Cables rise through the middle of a robot's turning joint, and the joint is full of gear oil. Your part keeps the two apart. It stands still on the base while the column turns round it.

Zero is the machined underside of the base's roof; heights count upward.

- Roof: 37.7 mm thick, with a 100 mm bore. Round the bore, the underside is faced to 130 mm across and has four M6 threads on a 114 mm circle.
- From 90 to 181 mm a gear with a 106 mm bore spins round the part at up to 1,085 rpm.
- From 207 to 219 mm a lip seal for a 100 mm shaft sits in the column, which turns at up to 17.5 rpm.
- The part must end below 245 mm.

A bundle of cables 36 mm across hangs inside and twists through 370°, so give it all the room you can. 300 a year.

The outside has to be 100 mm for both the bore and the lip seal, so the wall decides how much room the cables get. I turn it from thick-walled C45 tube, with an 88 mm bore that leaves 6 mm of wall. The outside is 99.94 mm, which enters the roof's bore and clears the spinning gear by 3 mm all round.

A flange 126 mm across and 8 mm thick bears on the roof from below, with four clearance holes for the M6 screws. Inside the roof's thickness, from 16 to 19.4 mm, a groove of 96 mm diameter takes an O-ring of 2.5 mm cord. The gland is 2 mm deep, so the cord is squeezed by a fifth and no oil runs down past the flange.

The tube ends at 233 mm, 14 mm above the lip seal. A 2 mm chamfer there leads it into the lip, and 3 mm chamfers at both ends of the bore spare the cables.

The part in build123d (millimetres):

```python
"""Cable tube."""

import math
from typing import NamedTuple
from build123d import *

PITCH = {3: 0.5, 4: 0.7, 5: 0.8, 6: 1, 8: 1.25, 10: 1.5, 12: 1.75, 16: 2, 20: 2.5, 24: 3}  # ISO 261
FINE = 1.5  # pitch of oil ports and cable glands
NIPPLE_THREAD = 10
NIPPLE_PITCH = 1
CLEARANCE = {3: 3.4, 4: 4.5, 5: 5.5, 6: 6.6, 8: 9, 10: 11, 12: 13.5, 16: 17.5, 20: 22, 24: 26}  # ISO 273
SPOT_FACE = {5: 10, 6: 11, 8: 15, 10: 18, 12: 20, 16: 26, 18: 26, 24: 48}  # DIN 974
LEAD_IN = 0.8  # chamfer at the mouth of a seat
PILOT_PLAY = 0.06  # taken off the diameter of every spigot
ZERO_PIN = 8  # a gauge pin through two reamed holes holds an axis at its zero while the resolver is set
FACE_GLAND = 2.3
DRAFT = 1.5
SLOPE = math.tan(math.radians(DRAFT))
WAYS = {"+X": (1, 0, 0), "-X": (-1, 0, 0), "+Y": (0, 1, 0), "-Y": (0, -1, 0), "+Z": (0, 0, 1), "-Z": (0, 0, -1)}


def facing(way, x=0, y=0, z=0):
    """The plane through a point whose normal points that way."""
    return Plane((x, y, z), (0, 1, 0) if "X" in way else (1, 0, 0), WAYS[way])


def reverse(plane):
    return Plane(plane.origin, plane.x_dir, -plane.z_dir)


def polar(radius, angle, about=(0, 0)):
    return about[0] + radius * math.cos(math.radians(angle)), about[1] + radius * math.sin(math.radians(angle))


def circle_of(count, pitch_circle, first=None):
    """Evenly spaced spots; they straddle the x axis unless the first one's angle is given."""
    return [polar(pitch_circle / 2, (180 / count if first is None else first) + k * 360 / count) for k in range(count)]


def grid(xs, ys):
    return [(x, y) for x in xs for y in ys]


def both(size):
    return -size, size


def broken(profile, edge=0.5):
    """A turned outline (r, z), anticlockwise, with its outer corners chamfered; a third number is that corner's own chamfer."""
    points = []
    for before, corner, after in zip([profile[-1], *profile], profile, [*profile[1:], profile[0]]):
        a, p, b = (Vector(*q[:2]) for q in (before, corner, after))
        size = corner[2] if len(corner) > 2 else edge
        back, on = (a - p).normalized(), (b - p).normalized()
        if size and p.X > 0 and on.cross(back).Z > 0.9:
            points += [tuple(p + back * size)[:2], tuple(p + on * size)[:2]]
        else:
            points.append(corner[:2])
    return points


def turned(profile, edge=0.5, plane=Plane.XY):
    """The solid of revolution of an outline (r, z) about the plane's normal."""
    with BuildPart() as part:
        with BuildSketch(Plane.XZ):
            Polygon(*broken(profile, edge), align=None)
        revolve(axis=Axis.Z)
    return part.part if plane is Plane.XY else part.part.moved(plane.location)


def sleeve(bore, outside, z0, z1):
    return [(bore / 2, z0), (outside / 2, z0), (outside / 2, z1), (bore / 2, z1)]


def boss(plane, d, depth):
    """A drafted boss, d across at its face on the plane, that widens into the metal behind it."""
    return Solid.make_cone(d / 2 + SLOPE * depth, d / 2, depth, plane.offset(-depth))


class Holes(NamedTuple):
    """Like holes that start on a plane whose normal points out of the metal."""

    plane: Plane
    spots: list
    size: float  # thread, or the diameter of a plain or reamed hole or of a seat
    depth: float
    kind: str = "tapped"  # tapped, tapped through, clear, plain, plain through, reamed, reamed blind, seat
    sunk: float = 0  # height of a counterbore or spot face above the plane
    sunk_d: float = 0
    fine: bool = False

    @property
    def pitch(self):
        return (NIPPLE_PITCH if self.size == NIPPLE_THREAD else FINE) if self.fine else PITCH[self.size]

    @property
    def core(self):
        return round(self.size - self.pitch, 1)

    @property
    def d(self):
        return CLEARANCE[self.size] if self.kind == "clear" else self.size

    @property
    def drilled(self):
        return self.depth + (3 * self.pitch if self.kind == "tapped" else 0)

    @property
    def through(self):
        return self.kind in ("clear", "reamed") or "through" in self.kind

    @property
    def overrun(self):
        """How far the tap goes past a through hole."""
        return 2 * self.pitch if self.kind == "tapped through" else 0

    @property
    def head_room(self):
        return self.sunk_d or SPOT_FACE[self.size]

    def places(self, lift=0):
        return [self.plane.location * Pos(x, y, lift) for x, y in self.spots]

    def opposite(self, depth, kind="clear", **more):
        """The holes in line with these in the piece that lies on them, which is so thick."""
        return Holes(self.plane.offset(depth), self.spots, self.size, depth, kind, **more)

    def outline(self):
        r = self.d / 2
        floor = [(0, -self.drilled), (self.core / 2, -self.drilled), (self.core / 2, -self.depth)] if self.kind == "tapped" else [(0, -self.depth)]
        mouth = [(r, -LEAD_IN), (r + LEAD_IN, 0)] if self.kind == "seat" else [(r, 0)]
        above = [(self.head_room / 2, 0), (self.head_room / 2, self.sunk)] if self.sunk else []
        return [*floor, (r, -self.depth), *mouth, *above, (0, self.sunk)]

    def threads(self):
        return [thread(self.size, a.position, b.position, pitch=self.pitch) for a, b in zip(self.places(), self.places(-self.depth))] if "tapped" in self.kind else []


def holes_on(way, level, points, *sizes, **more):
    """Holes in a face that looks along an axis of the piece; each point gives the other two coordinates."""
    axis = "XYZ".index(way[1])
    plane = facing(way, *(level * (k == axis) for k in range(3)))
    return Holes(plane, [tuple(plane.to_local_coords(Vector(*p[:axis], level, *p[axis:])))[:2] for p in points], *sizes, **more)


def seat(plane, d, depth, at=(0, 0)):
    """A bored seat, H7, with its lead-in."""
    return Holes(plane, [at], d, depth, "seat")


def cutters(*sets):
    return [tool.moved(place) for holes in sets for tool in [turned(holes.outline(), 0).solid()] for place in holes.places()]


def bore(*sets):
    """Takes sets of holes out of the part that is being built."""
    add(cutters(*sets), mode=Mode.SUBTRACT)


def thread(d, start, end, male=False, pitch=None):
    return {"male": male, "d": d, "pitch": pitch or PITCH[d], "from": list(start), "to": list(end)}


class Reducer(NamedTuple):
    """A two-stage cycloidal reducer. The case's flange lies on z = 0 and the carrier's face at z = out."""

    name: str
    ratio: int
    kilograms: float
    outside: float
    body: float
    flange: float
    back: float
    front: float
    out: float
    nose: float
    bore: float
    case_screws: tuple  # count, pitch circle, thread
    carrier_screws: tuple
    rear_seal: float = 0  # width of a second seal, on the pilot's side

    def case_holes(self, plane, depth, kind="tapped", **more):
        return Holes(plane, circle_of(*self.case_screws[:2]), self.case_screws[2], depth, kind, **more)

    def carrier_holes(self, plane, depth, kind="clear", **more):
        return Holes(plane, circle_of(*self.carrier_screws[:2]), self.carrier_screws[2], depth, kind, **more)

    @property
    def output_holes(self):
        return self.carrier_holes(Plane.XY.offset(self.out), 1.75 * self.carrier_screws[2], "tapped")

    @property
    def groove(self):
        """Bore of the O-ring on the pilot."""
        return round(self.body - 1.6 * O_RING_CORD)

    @property
    def race(self):
        """Outer diameter of the main bearings."""
        return round(self.nose + 0.4 * (self.body - self.nose))

    @property
    def rows(self):
        """Where the two main bearings lie."""
        width, rear = round((self.front + self.back) / 5), max(self.rear_seal + 1, 2) - self.back
        return (rear, rear + width), (self.front - 6 - width, self.front - 6)


A1 = Reducer("hollow cycloidal reducer 62:1, 3900 N m", 62, 80, 450, 380, 45, 20, 92, 110, 310, 160, (16, 415, 12), (12, 250, 16))
CARRIER_SEAT = 4
O_RING_CORD = 2.5
ZERO_RADIUS = {"A1": 212, "A2": 158, "A3": 137, "A4": 94, "A5": 62, "A6": 88}  # at zero the link is upright, and forearm and wrist are level
A1_ZERO_ANGLE, A1_ZERO_DROP = 68, 77  # the pin of A1 lies level, so far under the column


def groove_ring(d, z0, z1):
    """What a groove takes from a shaft."""
    return turned(sleeve(d, d + 20, z0, z1), 0)


class Clamp(NamedTuple):
    """A rubber-lined clamp on a stud, which stands at foot, pointing that way; the hose runs along."""

    way: str
    foot: tuple
    along: tuple
    bore: float
    height: float

    @property
    def plane(self):
        return Plane(self.foot, self.along, WAYS[self.way])

    def hole(self, depth=14, kind="tapped", sunk=10):
        return Holes(self.plane, [(0, 0)], CLAMP_STUD, depth, kind, sunk, CLAMP_FOOT + 2)

    def post(self, depth):
        """The cast boss under it."""
        return boss(self.plane, CLAMP_FOOT + 8, depth)


CLAMP_STUD = 10
CLAMP_FOOT = 18
BRACKET_Y, BRACKET_THICK = -438, 12.7
CLAMPS = {
    "base": Clamp("-Z", (-120, 120, 195), (1, 1, 0), 36, 100),
    "deck": Clamp("+Z", (15, -185, 438), (0, 1, 0), 34, 100),
    "far deck": Clamp("+Z", (85, 190, 438), (0, 1, 0), 26, 100),
    "riser": Clamp("-Y", (60, BRACKET_Y - 2 * BRACKET_THICK, 715), (0.3, 0, 1), 32, 35),
    "bracket": Clamp("-Y", (45, BRACKET_Y - 2 * BRACKET_THICK, 795), (1, 0, 0), 28, 35),
    "mast": Clamp("-Y", (-470, BRACKET_Y - BRACKET_THICK, 935), (1, 0, -0.3), 28, 35),
    "link low": Clamp("-Y", (300, -250, -130), (1, 0, 0), 32, 70),
    "link low hose": Clamp("-Y", (300, -250, -40), (1, 0, 0), 28, 70),
    "link high hose": Clamp("-Y", (1150, -222, 70), (1, 0, 0), 28, 70),
    "link back": Clamp("+Y", (1020, -206, -60), (-0.4, 0, -1), 32, 35),
    "arm": Clamp("-Z", (0, 0, -169), (1, -0.4, 0), 32, 35),
    "arm hose": Clamp("+Z", (290, 0, 303), (0, 1, 0), 28, 100),
    "arm top": Clamp("+Z", (190, 0, 322), (1, 0.6, 0), 28, 35),
    "neck hose": Clamp("+Y", (620, 91, 200), (1, 0, 0.2), 16, 30),
    "extension hose": Clamp("+X", (85, 0, 1090), (0, 1, 0), 16, 30),
    "wrist hose": Clamp("+Y", (-410, 116, 55), (0, 0, 1), 16, 30),
    "swing hose": Clamp("-Z", (0, 220, -177.35), (1, 0, 0), 28, 35),
    "tool hose": Clamp("+Z", (115, 95, -712.12), (1, 0, 0), 28, 100),
}
EARTH_POINTS = {
    "platform": Plane((-600, 370, -35), (1, 0, 0), WAYS["+Z"]),
    "foot": Plane((-390, 297, 35), (-1, 0, 0), WAYS["+Z"]),
    "base": Plane((-250, 20, 161), (1, 0, 0), WAYS["-Z"]),
    "link": Plane((900, -212.5, -130), (1, 0, 0), WAYS["+Y"]),
}
EARTH_STUD_SEAT = facing("+Z", -330, 297, 35)  # for the cabinet's conductor
EARTH_SCREW = 8


def earth_hole(plane, depth, kind="tapped through", sunk=4):
    return Holes(plane, [(0, 0)], EARTH_SCREW, depth, kind, sunk, 26)


BASE_BOLTS = grid((-355, -275, 275, 355), both(350))
BASE_DOWELS = grid([0], both(350))
RAIL_HEIGHT = 36
BASE_WALL = 12
COLUMN_UNDERSIDE = 345
BASE_TOP = COLUMN_UNDERSIDE - A1.out + CARRIER_SEAT
BASE_CEILING = 195  # machined
CONNECTOR_FACE = -440
CONNECTOR_BOX_TOP = 178
CONNECTOR_Z = 92
CABLE_COVER_X = -335
STOP_X = 350
STOP_PIVOT = 205
STOP_AXLE = 20
STOP_POST_FOOT, STOP_POST_TOP, STOP_POST_HEIGHT = (110, 370), (86, 120), 228
TAIL_BUFFER = (40, 20, 8, 14)
TAIL_BUFFER_Z = 104
STOP_POST_WALL = 19
POCKET_FOOT = -20  # the pockets run out under the mounting face
STOP_POST_LEAN = (STOP_POST_FOOT[1] - STOP_POST_TOP[1]) / 2 / (STOP_POST_HEIGHT - BASE_WALL - POCKET_FOOT)
TAIL_BUFFER_Y = STOP_POST_FOOT[1] / 2 - BASE_WALL - STOP_POST_LEAN * (TAIL_BUFFER_Z - POCKET_FOOT)
TAIL_BUFFER_SEATS = [Plane((STOP_X, side * TAIL_BUFFER_Y, TAIL_BUFFER_Z), (1, 0, 0), (0, -side, -STOP_POST_LEAN)) for side in (-1, 1)]
ZERO_LUG_D = 32
A1_ZERO = Plane((0, 0, COLUMN_UNDERSIDE - A1_ZERO_DROP), (0, 0, 1), polar(1, -A1_ZERO_ANGLE)).offset(ZERO_RADIUS["A1"])
BOLT_SEAT = RAIL_HEIGHT - 4
CABLE_TUBE_D, CABLE_TUBE_BORE, CABLE_TUBE_FLANGE, CABLE_TUBE_TOP = 100, 88, 126, 428
CARRIER_RECESS, TUBE_GROOVE = 190, (96, 16, 19.4)  # for the two O-rings that close the oil room of A1 below
A1_DRAIN, A1_SUMP = facing("-Y", 0, -226, 216), (0, -80)  # a drilling joins the plug to the lowest point of that room
BASE_HOLES = {
    "bolts": Holes(Plane.XY.offset(BOLT_SEAT), BASE_BOLTS, 25, BOLT_SEAT, "plain through", 6, SPOT_FACE[24]),
    "dowels": holes_on("-Z", 0, BASE_DOWELS, 20, RAIL_HEIGHT, "reamed"),
    "carrier seat": seat(Plane.XY.offset(BASE_TOP), A1.nose, CARRIER_SEAT),
    "recess": Holes(Plane.XY.offset(BASE_TOP - CARRIER_SEAT), [(0, 0)], CARRIER_RECESS, FACE_GLAND, "plain"),
    "carrier": A1.carrier_holes(facing("-Z", z=BASE_CEILING), BASE_TOP - CARRIER_SEAT - BASE_CEILING, sunk=4),
    "tube seat": Holes(facing("-Z", z=BASE_CEILING), [(0, 0)], CABLE_TUBE_D, BASE_TOP - CARRIER_SEAT - BASE_CEILING, "seat", 4, CABLE_TUBE_FLANGE + 4),
    "tube": Holes(facing("-Z", z=BASE_CEILING), circle_of(4, 114), 6, 12),
    "connector plate": Holes(facing("-X", CONNECTOR_FACE, 0, CONNECTOR_Z), grid((-120, 0, 120), both(57)), 6, 11),
    "cable cover": Holes(facing("+Z", CABLE_COVER_X, 0, CONNECTOR_BOX_TOP), grid(both(60), both(110)), 6, 11),
    "stop axle": Holes(facing("+X", STOP_X + 45, 0, STOP_PIVOT), [(0, 0)], STOP_AXLE, 90, "reamed"),
    "clamp": CLAMPS["base"].hole(12, "tapped", 4),
    "earth stud": earth_hole(EARTH_STUD_SEAT, 19, "tapped"),
    "foot earth": earth_hole(EARTH_POINTS["foot"], 16, "tapped"),
    "base earth": earth_hole(EARTH_POINTS["base"], CONNECTOR_BOX_TOP - EARTH_POINTS["base"].origin.Z),
    **{f"buffer {k}": Holes(reverse(plane).offset(STOP_POST_WALL), [(0, 0)], TAIL_BUFFER[2], STOP_POST_WALL + 1, "tapped through") for k, plane in enumerate(TAIL_BUFFER_SEATS)},
    "A1 drain": Holes(A1_DRAIN, [(0, 0)], 18, 14, fine=True),
    "A1 drain way": Holes(A1_DRAIN, [(0, 0)], 15, A1_SUMP[1] - A1_DRAIN.origin.Y + 10, "plain"),
    "A1 sump": holes_on("+Z", BASE_TOP - CARRIER_SEAT, [A1_SUMP], 13, BASE_TOP - A1_DRAIN.origin.Z + 6, "plain"),
    "zero": Holes(A1_ZERO.offset(ZERO_LUG_D / 2 + 1), [(0, 0)], ZERO_PIN, ZERO_LUG_D + 2, "reamed"),
}
CABLE_TUBE = [
    (CABLE_TUBE_BORE / 2, -8, 3), (CABLE_TUBE_FLANGE / 2, -8), (CABLE_TUBE_FLANGE / 2, 0), ((CABLE_TUBE_D - PILOT_PLAY) / 2, 0),
    ((CABLE_TUBE_D - PILOT_PLAY) / 2, CABLE_TUBE_TOP - BASE_CEILING, 2), (CABLE_TUBE_BORE / 2, CABLE_TUBE_TOP - BASE_CEILING, 3),
]
CABLE_TUBE_HOLES = Holes(facing("-Z", z=-8), BASE_HOLES["tube"].spots, 6, 8, "clear")


def drilled(profile, *holes):
    """A turned piece with holes."""
    with BuildPart() as part:
        add(turned(profile))
        bore(*holes)
    return part.part


with BuildPart() as tube:
    add(drilled(CABLE_TUBE, CABLE_TUBE_HOLES))
    add(groove_ring(*TUBE_GROOVE), mode=Mode.SUBTRACT)

result = tube.part
```
